Four strikers in a bridge-testing carriage are driven by coil springs, and this part is the floor that those springs stand on. The datum is midway between two side walls, which are 128 mm apart, at the height of their fixing holes: 3.4 mm wide, 7.5 mm to either side of the middle. Ledges on the walls lie 8 mm above. At 16 and 48 mm each way from the centre stands a spring, 17.2 mm outside and 14.6 mm inside, whose lower end is 6 mm below the datum. Inside it an 11 mm acetal sleeve comes down to the datum at rest, moves down another 21 mm, and needs guiding. The springs push with 13 N each, always, and one at a time with 29 N. Motor leads must cross between the middle two, through a space of 10 x 8 mm. Ten a year.

Since the springs never stop pushing, the bar will sag, and its guides must stay free all the same.

I make it a trough in sintered PA12, with a 2 mm floor, 1.5 mm side walls 14 mm high, and solid ends for tapping screws from outside. With 52 N on it I expect about 0.4 mm of sag and a slope of 0.01 near the ends when it is new. Under a load that never stops, PA12 creeps to about half its stiffness, so in time both double, to 0.8 mm and 0.02. A cocked spring's further 16 N adds 0.002 to the slope at its own sleeve, the only one that moves then.

Each spring is centred by a 14 mm spigot, which is bored to guide the sleeve with 0.4 mm of play. The reamed guide is only 10 mm long, so the slope uses up 0.1 mm of that play at first, and 0.22 mm in the end. In a guide of 11.2 mm, with 0.2 mm of play, the outer sleeves would bind by then, so the guides are 11.4 mm. Over the bore's full 18 mm the slope would use nearly all of even that. Below the guide the bore therefore opens to 12 mm, which leaves the spigot a wall of 1 mm there; 11.6 mm would be only 0.2 mm wider than the guide, and sintering can take that away. The guides are printed at 10.9 mm and then reamed, since sintering strays by far more than a stock of 0.02 mm, which the reamer might not clean up.

A roofed duct in the middle takes the leads across, away from the moving sleeves.

The model, in FreeCAD:

```python
"""Spring bar. A trough that seats the striker springs and guides the tappets' sleeves; the motors' leads cross it in a duct between the middle two.
The datum, at the height of the fixing holes, lies at z = 92."""

import FreeCAD as App
import Part
from FreeCAD import Vector

SKIN = 1.2  # wall of hollow prints
PRINT_STOCK = 0.5  # a bore that is reamed is printed this much under its size
RELIEF = 0.6
GUIDE_PLAY = 0.4  # of a sleeve in its reamed guide; the slope of the crept bar uses up 0.22
LEAD = 0.4  # lead-in of bores and shafts
PILOT = 2.3
PILOT_DEPTH = 9
WALL_IN = 64
PISTON_X = (-48, -16, 16, 48)
CAM_Z = 136
CAM_START = 7.5
TAPPET_T = 4
TAPPET_SLEEVE = 11
TAPPET_Z = CAM_Z - CAM_START
PISTON_TAIL = 92
BAR_LOW, BAR_FLOOR, BAR_END, BAR_TOP, BAR_W, BAR_SCREW_Y, BAR_SCREW_Z = 84, 86, 100, 102, 22, 7.5, 92
BAR_SPIGOT, DUCT = 14, (10, 8)
STRIKER_SPRING = (1.3, 17.2, 8, 55, TAPPET_Z - TAPPET_T - BAR_FLOOR)
X = Vector(1, 0, 0)
Z = Vector(0, 0, 1)


def peg(at, way, d, length):
    return Part.makeCylinder(d / 2, length, Vector(*at), way)


def seat(shape, mouth, way, d, depth, stock=0):
    """A bore with a lead-in at its mouth; stock is left in it for the reamer."""
    shape = shape.cut(peg(mouth, way, d - stock, depth))
    return shape.cut(Part.makeCone(d / 2 + LEAD, (d - stock) / 2, LEAD + stock / 2, Vector(*mouth), way))


def block(x0, x1, y0, y1, z0, z1):
    corner = Vector(min(x0, x1), min(y0, y1), min(z0, z1))
    return Part.makeBox(abs(x1 - x0), abs(y1 - y0), abs(z1 - z0), corner)


stock = PRINT_STOCK

half, edge, (wide, high) = WALL_IN, BAR_W / 2, DUCT
bar = block(-half, half, -edge, edge, BAR_LOW, BAR_FLOOR)
blocks = [block(-wide / 2 - SKIN, wide / 2 + SKIN, -edge, edge, BAR_FLOOR, BAR_FLOOR + high + SKIN)]
holes = []
for side in (-1, 1):
    blocks.append(block(-half, half, side * (edge - 1.5), side * edge, BAR_FLOOR, BAR_END))
    blocks.append(block(side * (half - PILOT_DEPTH - 1), side * half, -edge, edge, BAR_FLOOR, BAR_END))
    for end in (-1, 1):
        holes.append(peg((side * half, end * BAR_SCREW_Y, BAR_SCREW_Z), X * -side, PILOT, PILOT_DEPTH - 1))
bar = bar.multiFuse(blocks).removeSplitter()
for hole in holes:
    bar = bar.cut(hole)
bar = bar.cut(block(-wide / 2, wide / 2, -edge, edge, BAR_FLOOR, BAR_FLOOR + high))
for x in PISTON_X:
    bar = bar.cut(peg((x, 0, BAR_FLOOR), Z, STRIKER_SPRING[1] + 1, BAR_TOP))
    bar = bar.fuse(peg((x, 0, BAR_FLOOR), Z, BAR_SPIGOT, BAR_TOP - BAR_FLOOR)).removeSplitter()
    bar = seat(bar, (x, 0, BAR_TOP), Z * -1, TAPPET_SLEEVE + GUIDE_PLAY, BAR_TOP - BAR_LOW, stock)
    bar = bar.cut(peg((x, 0, BAR_LOW), Z, TAPPET_SLEEVE + GUIDE_PLAY + RELIEF, PISTON_TAIL - BAR_LOW))  # shortens the guide, so that the sagging bar's slope uses up less of its play

result = bar.removeSplitter()
Part.show(result)
```
